Please design the front motor arm of a 5-inch quadcopter. It is needed on the left and the right, 2,000 a year in all, and renters will replace it in the field.

Datum: flight stack centre, x outward, -y toward the nose, mm. The motor's axis is at (88, -37.7). The motor is 25 across, with four M2 screws on a 12 circle and 4.5 clear for its shaft's end. Two flat plates clamp the inner end, with an M3 screw at (10, -10) and an M2 screw at (22.5, -20.2). The plates end 61.5 from the motor's axis, measured along the arm. Other arms fill the neighbouring quadrants, so stay within x > 0, y < 0; you may bear on them at those borders.

Loads at the motor: 8 N thrust, a 50 N knock upward, and 100 N from ahead. A crash should meet the arm before the motor.

Left and right differ only by a mirror, so I use through cuts alone: turned over, the same piece serves the other side. It is milled from 4 mm 7075-T6 plate, which bends visibly before it breaks.

The shank is 9 x 4 mm. The knock gives 50 x 61.5 / (9 x 4²/6) = 128 MPa at the plates' edge. The hit from ahead puts 97 N across the arm, 67.8 mm outside the M2 screw: 97 x 67.8 / (4 x 9²/6) = 122 MPa. Yield is about 500.

The screw holes are reamed to 2.03 and 3.03 mm, so the arm hardly shifts in its clamp. Two toes reach the quadrant borders, less 0.025 mm, and butt on the next arms to limit swing. A window lightens the root toward its inner end, where the bending moment has fallen off.

At the tip, a horn reaches about 17 mm from the motor's axis, outward and forward. The motor's radius is 12.5, so with the aircraft level, a wall ahead or outboard meets the horn about 0.5 mm before the motor. But the motor stands on top of the arm: for a rim 10 mm up, a lean of 3° toward the wall uses up that lead (10 x tan 3° = 0.5). In forward flight the nose is lower than that, so the motor hits first and the need is missed. To cover a 30° lean, the horn must reach 10 x tan 30° = 5.8 mm past the motor, about 5.3 mm more than drawn, before the arm is made. A thin post can still reach the motor.

CAD program (build123d, mm):

```python
"""Front arm. One piece serves both sides, turned over."""

import math
from build123d import *

ARM_T = 4
M2_HOLE = 2.1
M2_SNUG_HOLE, M3_SNUG_HOLE = 2.03, 3.03  # reamed in the arms' roots
MOTOR_X = 88
MOTOR_FRONT_Y = -37.7
MOTOR_CIRCLE, MOTOR_SHAFT_HOLE = 12, 4.6
FRONT_ARM = (MOTOR_X, MOTOR_FRONT_Y, -15)  # motor centre, sweep
SHANK_W, ARM_SCREW_X, ROOT_GAP = 9, 22.5, 11.4
ROOT_PLAY, TOE_IN, TOE_OUT = 0.05, 7, 9
STACK = 20


def polar(centre, radius, angle):
    return centre[0] + radius * math.cos(math.radians(angle)), centre[1] + radius * math.sin(math.radians(angle))


def from_motor(arm, corners):
    """Corners of the frame's plan as the arm has them: from the motor's centre, x outward along the shank."""
    return [(*polar(polar((0, 0), x - arm[0], -arm[2]), y - arm[1], 90 - arm[2]), *rest) for x, y, *rest in corners]


def on_arm(arm, x, aside=0):
    """The point at x on a line that runs beside the arm's centre line."""
    sweep = math.radians(arm[2])
    return x, arm[1] + (x - arm[0]) * math.tan(sweep) + aside / math.cos(sweep)


def toes(way):
    """A root's inner end in the quadrant ahead of the stack's centre (way -1) or behind it, from the waist to the centre line."""
    face = ROOT_PLAY / 2
    corners = [(TOE_OUT, face, 0.5), (TOE_IN, face, 0.5), (TOE_IN, TOE_IN, 2.5), (face, TOE_IN, 0.5), (face, TOE_OUT, 0.5)]
    return [(x, way * y, r) for x, y, r in corners]


MOTOR_PAD = [(-11.3, -SHANK_W / 2, 4), (-6, -7.7, 2), (7, -7.7, 2), (9.6, -4.3, 2), (10.6, 2.3, 2.5), (15.5, 6.8, 1.5),
             (15.3, 8.8, 1.5), (11, 10.7, 3), (-5.5, 8.2, 2), (-11.3, SHANK_W / 2, 4)]  # the crash horn lies at +y here; the arm's outline mirrors it to -y, toward the nose
MOTOR_HOLES = [polar((0, 0), MOTOR_CIRCLE / 2, 45 + 90 * k) for k in range(4)]
WAIST_X = 15.3
FRONT_SHOULDER = (23.5, -26.6, 1.5)
FRONT_ROOT = [(*on_arm(FRONT_ARM, WAIST_X, SHANK_W / 2), 2), (14.4, -8, 2), (10.8, -5, 2), *toes(-1), (ROOT_GAP / 2, -11.2, 1.5),
              (ROOT_GAP / 2, -22.7, 0.5), FRONT_SHOULDER, (*on_arm(FRONT_ARM, 25.3, -SHANK_W / 2), 1.3)]
FRONT_ARM_OUTLINE = from_motor(FRONT_ARM, FRONT_ROOT) + [(x, -y, r) for x, y, r in reversed(MOTOR_PAD)]
FRONT_ARM_WINDOW = from_motor(FRONT_ARM, [(7.7, -14.2, 1.3), (12.5, -14.2, 1.3), (17.5, -22.8, 1.3), (7.7, -20.9, 1.3)])


def profile(corners, plane=Plane.XY):
    """A sketch of corners with their radii."""
    rounded = [corner for corner in corners if len(corner) > 2 and corner[2]]
    with BuildSketch(mode=Mode.PRIVATE) as sketch:
        with BuildLine():
            Polyline(*[corner[:2] for corner in corners], close=True)
        make_face()
        for radius in sorted({r for *_, r in rounded}):
            places = [(x, y) for x, y, r in rounded if r == radius]
            fillet([v for v in sketch.vertices() if any(math.dist((v.X, v.Y), place) < 0.01 for place in places)], radius)
    return plane * sketch.sketch


def upward(corners, height, z=0, mode=Mode.ADD):
    """Extrudes a plan (x, y) from z."""
    return extrude(profile(corners, Plane.XY.offset(z)), height, dir=(0, 0, 1), mode=mode)


def drill(holes):
    """Through holes, as {diameter: places}."""
    for diameter, places in holes.items():
        with Locations(*places):
            Hole(diameter / 2)


def root_holes(arm):
    """The outer screw's hole and the stack screw's."""
    return {M2_SNUG_HOLE: from_motor(arm, [on_arm(arm, ARM_SCREW_X)]), M3_SNUG_HOLE: from_motor(arm, [(STACK / 2, math.copysign(STACK / 2, arm[1]))])}


PAD_HOLES = {M2_HOLE: MOTOR_HOLES, MOTOR_SHAFT_HOLE: [(0, 0)]}

with BuildPart() as arm:
    upward(FRONT_ARM_OUTLINE, ARM_T)
    upward(FRONT_ARM_WINDOW, ARM_T, mode=Mode.SUBTRACT)
    drill(PAD_HOLES | root_holes(FRONT_ARM))

result = arm.part
```
